Under a planter's platform hangs a mild steel peg that can take a row marker: 12.7 mm in diameter and 112 mm long, starting at the underside of the platform's 3 mm steel sheet. This part ties the peg to the sheet, so that a knock doesn't tear or dent it. The hardest knock that counts is about 450 N sideways at the tip, where the peg itself begins to bend. The underside is open to mud and spray. Two pegs a machine make 40 parts a year.

A 450 N knock at the peg's tip puts about 47 N m into its root. Held by the 3 mm sheet alone, that moment would act across 12.7 mm, with some 3.7 kN on each side. A square foot 70 mm wide brings the force at its edges down to about 0.7 kN.

The foot is S235 plate, 6.35 mm thick, twice the sheet's thickness, so it spreads the load before the sheet has to bend. It is laser-cut flat and welded to both peg and sheet, then coated with the platform.

The hole is 12.9 mm, which lets the peg slip through to the sheet and stand square for welding. The corners are rounded to 8 mm, so the weld can run round without stopping at a point.

The model, in CadQuery:

```python
"""Peg foot. Spreads a knock on the peg over the platform's sheet"""

import cadquery as cq

THICK = 6.35
POST_D = 12.7

result = (
    cq.Workplane("XY")
    .rect(70, 70)
    .extrude(THICK)
    .edges("|Z")
    .fillet(8)
    .faces(">Z")
    .workplane()
    .hole(POST_D + 0.2)
)
```
